Rain and spray must not enter the robot's electronics box between the box and its flat cover. Datum: the box's centre line, x across, y rearward.

The box's side walls end in bare edges 2.3 mm wide, with their outsides at x = ±168. Its front and rear have flat lips at the same level, starting at y = -257.5 and 220.5. The lips end at x = ±163.2, and round down into the box with a radius of 4.8 mm. Beside their ends a bar 4.8 mm square, level with the side walls, closes each corner of the box as far as y = -255 and 218. The cover spans x = ±168 and y = -276 to 239. Two notches, 25 mm wide at x = ±105, cut into its rear edge as far as y = 231.5.

Ten M4 screws hold it: x = 0 and ±135 at y = -267 and 230, and x = ±159 at y = -101 and 64. The side screws enter small blocks level with the wall. Each screw passes a spacer 8 mm across, which fixes the gap at 3 mm. The cover comes off for service. -10 to 40 °C; 500 a year.

The gap is fixed at 3 mm by the spacers, so the seal only has to be soft and thicker than that. I use foam 4.5 mm thick, squeezed by a third. It is die-cut in one piece, so the ring has no joint to leak.

The band is 8 mm wide. At the front it covers y = -266 to -258 and at the rear 221 to 229, which keeps it on the flat of the lips and 2.5 mm clear of the cover's notches. Along the sides it runs from x = 160 to 168, and the wall's narrow edge presses a line into it.

The four corners are not tight as drawn, and need a filling in the box. Where a lip rounds down beside the corner bar, the foam alone would bear on both over only 1 mm, across a step of 0.7 to 1.5 mm, and water could pass. So I ask the box's designer to have this rounding filled with epoxy before the cover is fitted, over the last 5 mm of the lip beside each bar, level with the lip and as far as the wall's inner face. The side band covers the 3.2 mm of the filling next to the bar, and the foam then has a level seat at least 2.3 mm wide there, as on the side walls.

At each screw the band widens to a pad 18 mm square with an 8 mm hole for the spacer. That leaves 5 mm of foam all round, so water cannot reach the box along a screw. Corners are rounded 2 to 3 mm.

The part in CadQuery (millimetres):

```python
"""Cover gasket."""

import cadquery as cq

TRAY_X = 168
LIP_SCREW_X = (135, 0, -135)
LIP_SCREW_Y = (-267, 230)
LUG_X = 159
LUG_Y = (-101, 64)
COVER_FOAM = 4.5
GASKET_W = 8
SPACER_D = 8


def mirrored(half):
    return half + [(-x, *rest) for x, *rest in half[::-1]]


def corners(points, height):
    """A plate whose outline is a polygon of corners (a, b, radius)."""
    plate = cq.Workplane("XY").polyline([p[:2] for p in points]).close().extrude(height)
    for radius in sorted({r for _, _, r in points}):
        places = [(a, b) for a, b, r in points if r == radius]
        plate = (
            plate.edges("|Z")
            .filter(lambda e: any(abs(e.Center().x - a) < 0.01 and abs(e.Center().y - b) < 0.01 for a, b in places))
            .fillet(radius)
        )
    return plate


LIP_SCREWS, LUG_SCREWS = [(x, y) for y in LIP_SCREW_Y for x in LIP_SCREW_X], [(s * LUG_X, y) for y in LUG_Y for s in (1, -1)]
COVER_SCREWS = LIP_SCREWS + LUG_SCREWS


def gasket_outlines():
    """Outside and inside of the cover's gasket, as corners: a band on the walls and lips, with a pad round each screw."""
    pad = TRAY_X - LUG_X
    front, rear, side, ear = LIP_SCREW_Y[0] + pad, LIP_SCREW_Y[1] - pad, TRAY_X - GASKET_W, LIP_SCREW_X[0]

    def end(edge, way):
        near, far = edge + way * GASKET_W, edge + way * 2 * pad
        return [(pad, far, 3), (pad, near, 2), (ear - pad, near, 2), (ear - pad, far, 3), (ear + pad, far, 3), (ear + pad, near, 2), (TRAY_X, near, 3)]

    pads = [corner for y in LUG_Y for corner in ((side, y - pad, 2), (LUG_X - pad, y - pad, 3), (LUG_X - pad, y + pad, 3), (side, y + pad, 2))]
    return mirrored(end(front, -1) + end(rear, 1)[::-1]), mirrored([(side, front, 3), *pads, (side, rear, 3)])


outside, inside = gasket_outlines()
screw_holes = cq.Workplane("XY").pushPoints(COVER_SCREWS).circle(SPACER_D / 2).extrude(COVER_FOAM)
gasket = corners(outside, COVER_FOAM).cut(corners(inside, COVER_FOAM)).cut(screw_holes)

result = gasket
```
